Behind the beam of a pen plotter, a plate closes the carriage and holds the motor that drives it. Its front face passes 1.5 mm from the beam, which is 20 mm high; all places count from the beam's centre. Two M4 axles end in the plate at 24 mm to either side, 15.94 mm up. Two lower axles pass through it, 15.94 mm down; each can be shifted on a circle of 0.5 mm radius about a point 28.5 mm to the side. The motor, 42 mm square with a 22 mm pilot and M3 threads on a 31 mm square, stands on the rear with its shaft 21 mm up and pulls the belt with 39 N. A second motor, which lifts the pen, is 42 mm square too; its back stands 1 mm in front of the plate, with its centre 52 mm up, so from 31 mm up it covers the plate as far as 21 mm to either side. Two cable looms of 7 mm arrive from above on the far side and must be held there, clear of the moving belt. We need 1,000 a year.

The two upper axles need a thread here, so the plate is 4 mm thick, one full M4 diameter. It is laser-cut from 5052 aluminium, and its axle and motor holes are drilled in one jig.

The motor's lower screws sit 5.5 mm above the beam's centre, so they face the beam across a gap of 1.5 mm. Ordinary heads would strike it; the holes are therefore countersunk on that side. The upper screws, 36.5 mm up, face the lift motor across only 1 mm, so their holes are countersunk too. The lower axles get 5.2 mm holes, which let their ends follow the full 0.5 mm of adjustment.

The plate is 68 mm wide at the wheels. Above them its near side slopes in and ends at the motor's top edge, 42 mm up. On the far side a horn 14 mm wide runs on to 70 mm. Two slots of 3 x 4 mm in it, at 65 and 46 mm, take a cable tie for each loom.

CAD program (FreeCAD, mm):

```python
"""Rear plate. z = 0 carries the X motor, whose screws are sunk to clear the beam and the lift motor."""

from math import hypot
import FreeCAD as App
import Part
from FreeCAD import Vector

M3_CLEAR = 3.4
M3_SINK = 6.8  # for ISO 10642 heads
AXLE_HOLE = 4.1
RAIL = 20
SLOT_VEE = 9.2
WHEEL_DIAMETER = 15.4
WHEEL_TREAD = 5.8
WHEEL_PRELOAD = 0.06  # set by the eccentrics
AXLE_Z = RAIL / 2 + (WHEEL_DIAMETER + WHEEL_TREAD - SLOT_VEE) / 2 - WHEEL_PRELOAD
ECCENTRIC_THROW = 0.5
FLOAT_HOLE = AXLE_HOLE + 2 * ECCENTRIC_THROW + 0.1  # the axle's rear end follows its one eccentric
MOTOR_HOLES = 31
MOTOR_SEAT = 22.4
TIE_SLOT_WIDE = 3
TIE_SLOT_HIGH = 4
PLATE_WIDE = 68
PLATE_BOTTOM = -23
PLATE_CORNER = 6
PLATE_SHOULDER = 21
PLATE_NECK = 42
PLATE_ARM = 40
UPPER_AXLE_X, LOWER_AXLE_X = 24, 29
X_MOTOR_Z = 21
HORN_INNER, HORN_TOP, HORN_SLOT_X, HORN_TIE_ZS = 20, 70, 25.5, (65, 46)  # carries the looms
REAR_THICK = 4  # a full diameter of thread for the upper axles


def corners_at(solid, *points):
    """The solid's upright edges that lie at these points."""
    return [e for e in solid.Edges
            if any(hypot(e.CenterOfMass.x - x, e.CenterOfMass.y - y) < 0.01 for x, y in points)]


UPPER_AXLES = [(s * UPPER_AXLE_X, AXLE_Z) for s in (-1, 1)]
ECCENTRIC_SEATS = [(s * (LOWER_AXLE_X - ECCENTRIC_THROW), -AXLE_Z) for s in (-1, 1)]

side, arm = PLATE_WIDE / 2, PLATE_ARM / 2
outline = [(side, PLATE_BOTTOM), (side, PLATE_SHOULDER), (arm, PLATE_NECK), (-HORN_INNER, PLATE_NECK), (-HORN_INNER, HORN_TOP),
           (-side, HORN_TOP), (-side, PLATE_BOTTOM)]
wire = Part.makePolygon([Vector(x, y, 0) for x, y in outline + outline[:1]])
plate = Part.Face(wire).extrude(Vector(0, 0, REAR_THICK))
plate = plate.makeFillet(2 * PLATE_CORNER, corners_at(plate, (side, PLATE_SHOULDER)))
plate = plate.makeFillet(PLATE_CORNER, corners_at(plate, (side, PLATE_BOTTOM), (-side, PLATE_BOTTOM)))
plate = plate.makeFillet(3, corners_at(plate, *[p for p in outline if p[1] > PLATE_NECK - 1]))

cuts = []
for z in HORN_TIE_ZS:
    slot = Part.makeBox(TIE_SLOT_WIDE, TIE_SLOT_HIGH, REAR_THICK,
                        Vector(-HORN_SLOT_X - TIE_SLOT_WIDE / 2, z - TIE_SLOT_HIGH / 2, 0))
    cuts.append(slot.makeFillet(0.5, [e for e in slot.Edges if e.BoundBox.ZLength > 1]))

cuts.append(Part.makeCylinder(MOTOR_SEAT / 2, REAR_THICK, Vector(0, X_MOTOR_Z, 0)))
sink_deep = (M3_SINK - M3_CLEAR) / 2
for x in (-MOTOR_HOLES / 2, MOTOR_HOLES / 2):
    for y in (X_MOTOR_Z - MOTOR_HOLES / 2, X_MOTOR_Z + MOTOR_HOLES / 2):
        hole = Part.makeCylinder(M3_CLEAR / 2, REAR_THICK, Vector(x, y, 0))
        sink = Part.makeCone(M3_CLEAR / 2, M3_SINK / 2, sink_deep, Vector(x, y, REAR_THICK - sink_deep))
        cuts += [hole, sink]
for x, y in UPPER_AXLES:
    cuts.append(Part.makeCylinder(2, REAR_THICK, Vector(x, y, 0)))  # M4
for x, y in ECCENTRIC_SEATS:
    cuts.append(Part.makeCylinder(FLOAT_HOLE / 2, REAR_THICK, Vector(x, y, 0)))

for tool in cuts:
    plate = plate.cut(tool)

result = plate
Part.show(result)
```
